A toy's battery bay takes AA cells, pushed in sideways. This piece touches one end of a cell and passes the current to a wire. 120,000 a year.

Datum: the bay's end wall (x = 0, positive toward the cell), its floor (z = 0) and the cell's centre line.
- Cell axis at z = 12.3. The cell's end lies at x = 1.15 for the longest cell (50.5 mm), 1.25 for a usual one and 1.8 for the shortest.
- Force on the shortest cell: at least 2 N. Current: 0.45 A.
- The floor is 1.5 mm thick, with a slot from x = -0.1 to 0.3, 6.44 mm long. The wire, 0.9 mm over its insulation, arrives beneath.
- The wall has an open slit on the centre line, 4.1 mm wide at the floor and 2.2 mm at z = 18.3. It runs on through the floor and reaches in to x = 0.9 there, so the tab's slot has sides only over its last 1.1 mm at either end.
- The next cell lies 14.6 mm away.
- The longest cell must go in without catching.

The contact has to be spring, conductor and fixing in one, so I stamp it from 0.3 mm nickel-plated spring steel.

A 6.5 mm tab presses into the slot, and barbs catch behind the floor. The tab carries a 1.2 mm eye for soldering the wire. An 8 mm foot rests on the floor and bears on the wall at both sides of the slit, so the cell's push can't rock the piece.

The finger is 4 mm wide and touches the cell 12.2 mm up. From the foot's top it is 10.8 mm long, so its rate is 3 x 200,000 x 0.009 / 10.8³ = 4.3 N/mm. It is shown as a usual cell holds it. Free, it stands 1.25 mm further in, which leaves 0.7 mm on the shortest cell, or 3 N if the foot stands firm. But foot and tab are held only beside the slit, so they give with the finger. Reckoned from the floor, 12.2 mm, the rate is 3 x 200,000 x 0.009 / 12.2³ = 3.0 N/mm and the force 2.1 N, hardly above the 2 N asked. It is still to be measured on the first stampings in a moulded bay; if it falls short, the finger must be 5 mm wide, which gives a quarter more.

Above the crest the strip leans back as a lead-in and runs on as a tongue 1.5 mm wide, which gives way into the slit. The finger's wider shoulders stop on the wall.

The part in CadQuery (millimetres):

```python
"""End contact. x = 0 is the strip's face toward the cell, 0.3 mm in from the bay's end wall; y = 0 is the cell's centre line, z = 0 the floor."""

import math
import cadquery as cq

CELL_L = 50.3
BAY_W = 52.8
CONTACT_T, CONTACT_W, CONTACT_TAB, CONTACT_FOOT = 0.3, 4, 6.5, 8
CONTACT_BAR, CONTACT_BEND, CONTACT_LEAN, CONTACT_LEAD, CONTACT_TIP, CONTACT_TAIL = 1.4, 1.2, 5.3, 28, 1.8, 5
CONTACT_ROOT = 1.8
CONTACT_EYE = 1.2
CONTACT_EYE_Z = -3.7
TONGUE_W = 1.5
TONGUE_L = 3.5
CONTACT_BARB = ((0, -1.65), (0.3, -1.65), (0, -2.8))  # out from a tab's edge, z; it catches behind the floor
sin, cos = (lambda a, f=f: f(math.radians(a)) for f in (math.sin, math.cos))
CONTACT_X = BAY_W / 2 - CONTACT_T  # from the bay's middle to the strip's face toward the cell


def flipped(points):
    return [(-u, v) for u, v in points]


def whole(points):
    """A symmetric outline from its right half."""
    return [*points, *flipped([p for p in points[::-1] if p[0]])]


def finger_length():
    """The straight from the root bend to the crest that touches the cell's middle."""
    reach = CONTACT_X - CELL_L / 2
    arcs = (2 * CONTACT_BEND + CONTACT_T) * (1 - cos(CONTACT_LEAN))
    return (reach - arcs) / sin(CONTACT_LEAN)


def step(point, lean, ahead, left):
    """The (x, z) point reached by going ahead and to the left, when heading up and leaning toward +x."""
    x, z = point
    return (x + ahead * sin(lean) - left * cos(lean), z + ahead * cos(lean) + left * sin(lean))


# The strip's middle line, in x and z
half = CONTACT_T / 2
radius = CONTACT_BEND + half
lead = CONTACT_LEAN - CONTACT_LEAD
root = (-half, CONTACT_ROOT)
bend = step(step(root, 0, 0, -radius), CONTACT_LEAN, 0, radius)
leaf = step(bend, CONTACT_LEAN, finger_length(), 0)
crest = step(step(leaf, CONTACT_LEAN, 0, radius), lead, 0, -radius)
tip = step(crest, lead, CONTACT_TIP, 0)

finger = (
    cq.Workplane("XZ")
    .moveTo(0, CONTACT_BAR / 2)
    .lineTo(*step(root, 0, 0, -half))
    .tangentArcPoint(step(bend, CONTACT_LEAN, 0, -half), relative=False)
    .lineTo(*step(leaf, CONTACT_LEAN, 0, -half))
    .tangentArcPoint(step(crest, lead, 0, -half), relative=False)
    .lineTo(*step(tip, lead, 0, -half))
    .lineTo(*step(tip, lead, 0, half))
    .lineTo(*step(crest, lead, 0, half))
    .tangentArcPoint(step(leaf, CONTACT_LEAN, 0, half), relative=False)
    .lineTo(*step(bend, CONTACT_LEAN, 0, half))
    .tangentArcPoint(step(root, 0, 0, half), relative=False)
    .lineTo(-CONTACT_T, CONTACT_BAR / 2)
    .close()
    .extrude(CONTACT_W / 2, both=True)
)

tongue = (
    cq.Workplane("XZ")
    .polyline([
        step(tip, lead, 0, -half),
        step(tip, lead, TONGUE_L, -half),
        step(tip, lead, TONGUE_L, half),
        step(tip, lead, 0, half),
    ])
    .close()
    .extrude(TONGUE_W / 2, both=True)
)

edge = [(CONTACT_TAB / 2 + out, z) for out, z in ((0, 0.5), *CONTACT_BARB, (0, -CONTACT_TAIL))]
tab = (
    cq.Workplane("YZ")
    .polyline(whole(edge))
    .close()
    .moveTo(0, CONTACT_EYE_Z)
    .circle(CONTACT_EYE / 2)  # the lead is soldered in this eye
    .extrude(-CONTACT_T)
)

bar = (
    cq.Workplane("YZ")
    .center(0, CONTACT_BAR / 2)
    .rect(CONTACT_FOOT, CONTACT_BAR)
    .extrude(-CONTACT_T)
)

result = finger.union(tongue).union(bar).union(tab)
```
